On a racing drone, a small camera hangs between two upright posts, and this part joins one side of it to one post. Sizes are in mm from the post's axis, at the height of the camera's pivot.

- The post is 5 mm across and 28 mm long, and the pivot is 14.35 mm above its foot. The part slides on from the top and stays by grip alone.
- The camera's cheek is a flat round face, 7.2 mm across, 5.75 mm inward from the post's axis.
- An M2 screw with a 5 mm washer enters the cheek, 3.5 mm in front of the post's axis. It is both pivot and clamp.
- The pilot loosens it, tilts the camera between 7° below level and 63° up, and tightens it again.
- The 12 g camera must then hold against about 6 mN m.
- Crashes and motor vibration are normal.
- Both sides of the camera should use the same part.
- 2,000 a year.

TPU grips, springs back after a crash and damps vibration. Two eyes with 4.7 mm bores stretch onto the 5 mm post. They stand at the top and bottom of an 18.4 mm tall plate, so the bracket can't rock.

The plate is 2.9 mm thick and lies flat on the camera's cheek. Round the screw, a 5.2 mm recess thins it to a 1.5 mm web. The washer is drawn 0.2 mm into that web, whose spring keeps friction on the cheek while the pilot sets the tilt. Whether it holds 6 mN m has to be tested.

The shape is the same above and below the pivot, so the bracket turned over fits the other side and one mould makes both. The flat face is one half of the mould. The eyes have 1° of draft away from it, and a single side pin forms both bores.

The model, in build123d:

```python
"""Camera bracket. Origin on the standoff's axis at the pivot's height. The same piece, turned over, serves the other side."""

import math
from build123d import *

POST_X = 19.75
POST_Y = 29
POST_D = 5
PIVOT_Y = -32.5
CAMERA_CHEEKS = 28
BRACKET_T, BRACKET_WEB, BRACKET_RECESS_D, M2_HOLE = 2.9, 1.5, 5.2, 2.2
BRACKET_H, EYE_D, EYE_H, EYE_GRIP, BRACKET_R = 18.4, 8.8, 2.4, 0.3, 0.7
BRACKET_BACK, BRACKET_DRAFT = CAMERA_CHEEKS / 2 - POST_X, 1
BRACKET_OUTLINE = [(2.5, -BRACKET_H / 2, 0), (2.5, BRACKET_H / 2, 0), (-4.6, BRACKET_H / 2, 0), (-7.1, 4.5, 6), (-7.1, -4.5, 6), (-4.6, -BRACKET_H / 2, 0)]


def outline(corners):
    """A closed sketch through (x, y, corner radius)."""
    with BuildSketch() as sketch:
        Polygon(*[c[:2] for c in corners], align=None)
        for x, y, r in corners:
            if r:
                fillet(sketch.vertices().sort_by_distance((x, y, 0))[0], r)
    return sketch.sketch


back, tip, slope = BRACKET_BACK, EYE_D / 2, math.tan(math.radians(BRACKET_DRAFT))
root, lean, outer, inner = tip - slope * back, slope * (tip - back), BRACKET_H / 2, BRACKET_H / 2 - EYE_H
with BuildSketch(Plane.XZ) as outside:
    Polygon((back, -outer), (tip, lean - outer), (tip, outer - lean), (back, outer), align=None)
with BuildPart() as bracket:
    with BuildSketch(Plane.XY.offset(-outer)):
        Circle(tip)
        Polygon((back, -root), (0, -tip), (0, tip), (back, root), align=None)
    extrude(amount=BRACKET_H)
    with BuildSketch(Plane.XZ):
        Polygon((back, -inner), (tip, -inner - lean), (tip, inner + lean), (back, inner), align=None)
    extrude(amount=EYE_D, both=True, mode=Mode.SUBTRACT)
    extrude(outside.sketch, EYE_D, both=True, mode=Mode.INTERSECT)
    fillet(bracket.edges().filter_by(lambda edge: edge.bounding_box().size.X > 1 and edge.bounding_box().size.Z < 1), BRACKET_R)
    with BuildSketch(Plane.YZ.offset(back)):
        add(outline(BRACKET_OUTLINE))
    extrude(amount=BRACKET_T)
    extrude(outside.sketch, EYE_D, both=True, mode=Mode.INTERSECT)
    Hole((POST_D - EYE_GRIP) / 2)
    with Locations(Plane.YZ.offset(back + BRACKET_T)), Locations((PIVOT_Y + POST_Y, 0)):
        CounterBoreHole(M2_HOLE / 2, BRACKET_RECESS_D / 2, BRACKET_T - BRACKET_WEB)

result = bracket.part
```
